This piece carries both brush drives of a 510 mm floor scrubber, and its weight helps to press the brushes down. The brushes want at least 20 kg in all; everything else on the deck brings about 14 kg. 1,500 a year.

Datum is the midpoint between the brush axes, which stand upright, 256 mm apart across the machine. The brushes are 254 mm across.
- Each gearmotor stands on top, with a 44 mm pilot and four M6 threads on a 104 mm circle, at 45 degrees.
- Two M12 water nozzles stand 207 mm to each side and 33 mm ahead.
- Two upright lift plates, 6 mm thick and 90 mm long, join the top 45 mm either side of the middle.
- A splash wall joins the underside around the brushes.

The castor sweeps to 142 mm ahead of the axes. The side skirts leave 265 mm each way. Everything gets wet with detergent.

Weight is wanted here, so the cheapest ballast is the plate itself. In 10 mm steel it weighs about 9.4 kg and brings the deck to some 23 kg. At 6 mm it would weigh 5.7 kg, and the deck would fall just short of 20.

The outline is a long slot shape, 522 by 266 mm, whose round ends follow the brushes at a radius of 133 mm. That leaves room for a splash wall around the discs. It also stays 9 mm clear of the castor and 4 mm clear of the side skirts.

It is laser cut from S235 and stays flat. The pilots sit in 44.4 mm openings, and the gearmotors are screwed from below through 6.6 mm holes. The nozzles screw into M12 threads tapped in the plate, which its thickness allows without nuts.

Lift plates and splash wall are welded on, and the whole is powder coated afterwards.

The model, in CadQuery:

```python
"""Deck plate, drawn raised. The origin lies on the floor under the drive axle, 300 behind the midpoint between the brush axes; the nose points to -y."""

import math

import cadquery as cq

BRUSH_X = 128
BRUSH_Y = -300
DECK_Z = 100
DECK_T = 10
DECK_R = 133
SIDES = (1, -1)  # the machine's left, then its right

NOZZLE_AT = (207, -333)
DECK_TOP = DECK_Z + DECK_T
BRUSHES = [(s * BRUSH_X, BRUSH_Y) for s in SIDES]
GEARHEAD_PITCH = 104 / math.sqrt(2)  # four holes on a 104 circle, at 45 degrees
NOZZLES = [(s * NOZZLE_AT[0], NOZZLE_AT[1]) for s in SIDES]

deck = (
    cq.Workplane("XY", origin=(0, BRUSH_Y, DECK_Z))
    .slot2D(2 * (BRUSH_X + DECK_R), 2 * DECK_R)
    .extrude(DECK_T)
    .faces(">Z")
    .workplane(origin=(0, 0, DECK_TOP))
    .pushPoints(BRUSHES)
    .hole(44.4)
    .pushPoints(BRUSHES)
    .rect(GEARHEAD_PITCH, GEARHEAD_PITCH, forConstruction=True)
    .vertices()
    .hole(6.6)
    .pushPoints(NOZZLES)
    .hole(12)
)

result = deck
```
